- Job: airframe and circuit board of an 11.5 g quadcopter.
- Datum: centre of the top face; nose to −y.
- Four motor holders at (±18, ±18). Each pushes up two fingers, 7.5 mm across, with barbs 8.4 mm across. Two posts bear underneath, 3.2 to 4.1 mm from the axis, on a line at 10° to x front left and −45° rear left; the right side mirrors this.
- Holders fit a board 1.2 mm thick.
- Canopy tabs, 4.2 x 0.85 mm, pass down with inner faces at (±9.5, −4.9) and (±8.75, 11.9), turned 4° and 14°. Each needs a 2 mm wide catch lapping it by 0.45 mm.
- Cell pad: 12 x 17 mm, centred at (0, 1.1).
- Charge socket: two pins, 1.25 mm pitch, at (0, 12.6). Switch: two 0.75 mm pegs, 3 mm pitch, at (0, 16.1).
- Cell leads at (±4, 13.2); aerial at (0, −11).
- Motor leads rise beside each holder.
- Lift: 0.065 N per motor.
- 200,000 a year.

The board has to carry the circuit anyway, so its FR4 also forms the arms. It is routed from 1.2 mm sheet.

Each arm is two rails around an open slot. The slot passes the motor leads and the canopy tabs, and the rails leave a path for tracks on both sides. At about 1.4 mm wide, a pair has a section modulus of 0.67 mm³. Full lift on a 16 mm lever gives 0.065 x 16 / 0.67 = 1.6 MPa, so only crashes load it seriously.

The rings are 9.8 mm across with 7.6 mm bores, which leaves the barbs 0.4 mm of lap. Two flats, 6.4 mm apart, stop each holder turning and give its posts a face to bear on.

Four teeth, 2 mm wide, stand into the slots as canopy catches. Inside corners have a 0.5 mm radius, so a 1 mm router can cut the whole outline.

The model, in FreeCAD:

```python
"""Frame board. Its origin is in the middle of the underside; the brief's datum, on the top face, is at z = 1.2."""

import FreeCAD as App
import Part
from FreeCAD import Vector

ARM = 18                                    # motor axes from the middle, along x and y
FRAME_T = 1.2
RING_R, RING_BORE_R, RING_FLAT = 4.9, 3.8, 3.2
ROUTER_R = 0.5
FRAME_EDGE = [(0, -12.2), (3.6, -12.2), (3.6, -9.6), (8.1, -9.6), (16.5, -18), (18, -22.9), (20.5, -22.9), (22.9, -20.5),
              (22.9, -12.2), (11.2, -0.5), (11.2, 4.3), (22.9, 16), (22.9, 20.5), (20.5, 22.9), (18, 22.9), (15, 21),
              (6.3, 18.7), (5.5, 17.9), (0, 17.9)]
FRONT_SLOT = [(9.2, -2.4), (10.6, -2.1), (21.5, -12.8), (21.5, -17.5), (18, -17.5), (9.2, -8.4)]
REAR_SLOT = [(6.3, 5.8), (10.2, 5.6), (20, 15.1), (15, 19.5), (7, 17.2), (6.3, 16.5)]
CATCHES = [((9.5, -4.9), 4), ((8.75, 11.9), 14)]     # canopy stirrups: inner face and turn
TOOTH_W, TOOTH_REACH = 2, 0.45
ROTORS = [("front left", (ARM, -ARM), 10, -1, 44), ("rear left", (ARM, ARM), -45, 1, 130),
          ("rear right", (-ARM, ARM), -135, -1, 48), ("front right", (-ARM, -ARM), 170, 1, 137)]
SOCKET_Y, SOCKET_PITCH = 12.6, 1.25         # Molex PicoBlade 53048
CELL_PADS, CELL_HOLE = [(4, 13.2), (-4, 13.2)], 0.8     # plus, minus
ANTENNA_Y, ANTENNA_HOLE = -11, 0.5
FLIGHT_SWITCH_Y = 16.1
PEG_PITCH = 3
PEG_HOLE = 0.9


def both_sides(half):
    """A closed outline from its right half, which starts and ends on x = 0."""
    return [*half, *((-x, *rest) for x, *rest in half[-2:0:-1])]


def flipped(points):
    return [(-x, y) for x, y in points[::-1]]


def plate(points):
    """A board-thick plate inside these corners."""
    corners = [Vector(x, y, 0) for x, y in points]
    return Part.Face(Part.makePolygon(corners + corners[:1])).extrude(Vector(0, 0, FRAME_T))


def placed(shape, at, turn):
    """A copy turned about z, then moved to this point of the plan."""
    placement = App.Placement(Vector(*at, 0), App.Rotation(Vector(0, 0, 1), turn))
    return shape.transformed(placement.toMatrix())


def upright_edges(shape):
    return [e for e in shape.Edges if e.BoundBox.ZLength > FRAME_T / 2]


def is_inner_corner(solid, edge):
    """Whether the walls that meet at this upright edge, at least one of them flat, form a recess."""
    walls = solid.ancestorsOfType(edge, Part.Face)
    flat, other = sorted(walls, key=lambda f: not isinstance(f.Surface, Part.Plane))
    return flat.normalAt(0, 0).dot(other.CenterOfMass - edge.CenterOfMass) > 1e-6


def frame():
    ring_bore = Part.makeCylinder(RING_BORE_R, FRAME_T).common(
        Part.makeBox(2 * RING_FLAT, 2 * RING_R, FRAME_T, Vector(-RING_FLAT, -RING_R, 0)))      # the flats clock the holder
    ring_bore = ring_bore.Solids[0]
    ring_bore = ring_bore.makeFillet(ROUTER_R, upright_edges(ring_bore))

    body = plate(both_sides(FRAME_EDGE))
    for slot in (FRONT_SLOT, REAR_SLOT):
        body = body.cut(plate(slot)).cut(plate(flipped(slot)))

    additions = [Part.makeCylinder(RING_R, FRAME_T, Vector(*at, 0)) for _, at, *_ in ROTORS]
    tooth = Part.makeBox(4, TOOTH_W, FRAME_T, Vector(TOOTH_REACH - 4, -TOOTH_W / 2, 0))
    for (x, y), turn in CATCHES:
        additions += [placed(tooth, (x, y), turn), placed(tooth, (-x, y), 180 - turn)]
    body = body.multiFuse(additions).removeSplitter().Solids[0]

    # the router leaves its radius in every inner corner
    body = body.makeFillet(ROUTER_R, [e for e in upright_edges(body) if is_inner_corner(body, e)])
    for _, at, turn, *_ in ROTORS:
        body = body.cut(placed(ring_bore, at, turn))
    return body


def hole(x, y, radius):
    return Part.makeCylinder(radius, FRAME_T + 2, Vector(x, y, -1))


board = frame()
holes = [hole(side * SOCKET_PITCH / 2, SOCKET_Y, 0.25) for side in (-1, 1)]
holes += [hole(x, y, CELL_HOLE / 2) for x, y in CELL_PADS]
holes.append(hole(0, ANTENNA_Y, ANTENNA_HOLE / 2))
holes += [hole(side * PEG_PITCH / 2, FLIGHT_SWITCH_Y, PEG_HOLE / 2) for side in (-1, 1)]
for drilled in holes:
    board = board.cut(drilled)

result = board
Part.show(result)
```
